- Passes a fingertip's push to a switch under the front panel of a small robot.
- Datum: the underside of the panel's deck, at the centre of the opening; heights in mm.
- The deck is 1.1 thick, with an opening 8.3 × 5.5, corner radius 1.15. A clear cover above it ends at 2.2 and has an opening 8.6 × 5.8.
- The switch's plunger, 2 across, has its top 1.1 below the datum and moves 0.25. It needs about 1.6 N and returns the key.
- At deck level a display's edge stands 3.9 behind the centre, the case wall 4.4 in front, and a screw boss may begin 4.3 to one side.
- The key goes in from below, can't fall out, and must never hold the switch down.
- 15,000 a year.

Trapping the key between deck and switch needs no fastener, only a flange. It is 0.6 mm thick and stands out 0.7 mm at front and rear. At the ends it stops flush with the key, because another 0.7 mm would run into the screw boss.

The cap is 8 × 5.2 mm, with 0.15 mm of play all round in the deck. It stands 0.6 mm above the cover, so a finger still feels it after the 0.25 mm stroke. A pip 1.8 mm across reaches the plunger, sized so that the flange rests 0.15 mm below the deck. That lash keeps a tight key from holding its switch closed.

ABS, injection moulded, suits the volume and the light load. Two pockets from below core out the cap and leave a 1.2 mm roof, so the visible face sinks less than on a solid cap. The web between them, which carries the pip, is 2 mm thick, more than the roof, so a faint sink mark can still show across the middle. The mould needs a fine matt texture on that face to hide it.

CAD program (build123d, mm):

```python
"""Key. The top of its flange lies at z = 0."""

from build123d import *

UNDER = (Align.CENTER, Align.CENTER, Align.MAX)
DRAFT = 0.5
SHELL_H = 12.5
COVER_T = 1
TAPE_T = 0.1
DECK_TOP = SHELL_H - COVER_T - TAPE_T
DECK_Z = DECK_TOP - 1.1
KEY = (8, 5.2)
KEY_R = 1
KEY_PROUD = 0.6
KEY_LASH = 0.15  # between a flange and the shell, so that no key holds its switch down
KEY_FLANGE = 0.7
KEY_FLANGE_T = 0.6
PIP_D = 1.8
BASE_BOARD_T, MAIN_BOARD_T = 1.2, 1
STANDOFF_L = 5.5
MAIN_BOARD_Z = BASE_BOARD_T + STANDOFF_L
MAIN_BOARD_TOP = MAIN_BOARD_Z + MAIN_BOARD_T
TACT_H = 1.5

height = SHELL_H + KEY_PROUD - DECK_Z + KEY_LASH
with BuildPart() as key:
    with BuildSketch():
        RectangleRounded(*KEY, KEY_R)
    extrude(amount=height, taper=DRAFT)
    fillet(key.edges().group_by(Axis.Z)[-1], 0.3)
    with BuildSketch():  # flange, coring and pip
        RectangleRounded(KEY[0], KEY[1] + 2 * KEY_FLANGE, 0.5)
    extrude(amount=-KEY_FLANGE_T)
    with BuildSketch(Plane.XY.offset(-KEY_FLANGE_T)):
        with GridLocations(4, 0, 2, 1):
            SlotOverall(3, 2, rotation=90)
    extrude(amount=height - 0.6, taper=2 * DRAFT, mode=Mode.SUBTRACT)
    Cylinder(PIP_D / 2, DECK_Z - KEY_LASH - MAIN_BOARD_TOP - TACT_H, align=UNDER)

result = key.part
```
